Two of these blades make one rotor of a small quadcopter, and two of its four rotors use them. Seen from above, the rotor turns anticlockwise.

Each blade hangs on a shoulder screw 5 mm from the motor's axis, parallel to it. Take the screw's axis and its seat on the motor as datum. The shoulder is 2.8 in diameter and 2.7 long, under a 4.6 head. The blade must swing freely, straighten itself when spinning and fold back over the arm, whose top is 4.8 below the seat.

The pair gives 1.1 N at 12,000 rpm and hovers at 8,700 rpm. Power is scarce, so use the disc: the body begins about 64 from the motor's axis. Owners break blades and buy spares, so the price matters. With four on each aircraft, we need 400,000 a year before spares.

At 12,000 rpm the spin loads a blade far more than lift does. Mine weighs about 0.9 g with its centre 31 mm from the motor's axis: 0.0009 x 0.031 x 1,257² = 44 N. The neck beside the hub has about 6.1 mm², so it sees about 7 MPa. Moulded PA6-GF30 carries that easily, stays stiff in thin sections and is cheap at this number.

The tip lies 55.3 from the pivot, 60.3 from the motor's axis, which leaves over 3 to the body. I make the blade broad, 15.3 at its widest, to get the thrust at a modest speed. The pitch falls from 19° there to 10° at the tip, where the air meets it faster. The thickness runs from 1.7 at the root to 0.9, with edges of 0.6 that still fill in the mould.

The hub is 5.6 across and 2.6 high with a 2.9 bore. That leaves 0.1 on the shoulder both ways, so the blade swings freely and the spin pulls it straight.

The part in FreeCAD (millimetres):

```python
"""Blade anticlockwise."""

import math
import FreeCAD as App
import Part
from FreeCAD import Vector

BLADE = [(1.5, 2.0, 2.0, 0, 1.7), (5, 2.4, 2.5, 6, 1.6), (9, 3.5, 4.6, 15, 1.4), (14, 5.3, 7.5, 19, 1.3), (21, 6.5, 8.8, 19, 1.2), (29, 6.7, 8.6, 17, 1.1),
         (37, 6.2, 7.6, 14, 1.05), (44, 5.3, 6.2, 12, 1.0), (49, 4.4, 4.9, 11, 0.95), (53, 3.3, 3.5, 10, 0.9), (55.3, 1.9, 1.9, 10, 0.9)]
BLADE_Z, BLADE_EDGE, CAMBER, DROOP = 1.4, 0.6, 0.035, 1.6
BLADE_HUB_D, BLADE_HUB_H, BLADE_PLAY = 5.6, 2.6, 0.1
SHOULDER_D = 2.8


def blade_line(row, share, lift=0.0):
    """A point of a blade's section: share runs from the trailing to the leading edge, lift from -1 below to 1 above."""
    r, lead, trail, pitch, thick = row
    y, arch = share * (lead + trail) - trail, 4 * share * (1 - share)
    z = BLADE_Z - DROOP * (r / BLADE[-1][0]) ** 3 + y * math.tan(math.radians(pitch)) + CAMBER * (lead + trail) * (arch - 0.6) * min(pitch / 10, 1)
    return Vector(r, y, z + lift * (BLADE_EDGE + (thick - BLADE_EDGE) * arch ** 0.6) / 2)


BLADE_SHARES = (0, 0.08, 0.25, 0.5, 0.75, 0.92, 1)


def make_spline(points):
    curve = Part.BSplineCurve()
    curve.interpolate(points)
    return curve.toShape()


def make_blade_anticlockwise():
    sections = []
    for row in BLADE:
        top, bottom = ([blade_line(row, share, lift) for share in BLADE_SHARES] for lift in (1, -1))
        sections.append(Part.Wire([make_spline(top), Part.LineSegment(top[-1], bottom[-1]).toShape(),
                                   make_spline(bottom[::-1]), Part.LineSegment(bottom[0], top[0]).toShape()]))
    r = BLADE_HUB_D / 2
    profile = [(0, 0), (r - 0.1, 0), (r, BLADE_Z), (r - 0.04, BLADE_HUB_H - 0.2), (r - 0.25, BLADE_HUB_H), (0, BLADE_HUB_H), (0, 0)]
    hub = Part.Face(Part.makePolygon([Vector(x, 0, z) for x, z in profile])).revolve(Vector(0, 0, 0), Vector(0, 0, 1), 360)
    blade = hub.fuse(Part.makeLoft(sections, True, False, False, 8))
    hole = Part.makeCylinder((SHOULDER_D + BLADE_PLAY) / 2, BLADE_HUB_H + 2, Vector(0, 0, -1))
    return blade.cut(hole)


result = make_blade_anticlockwise()
Part.show(result)
```
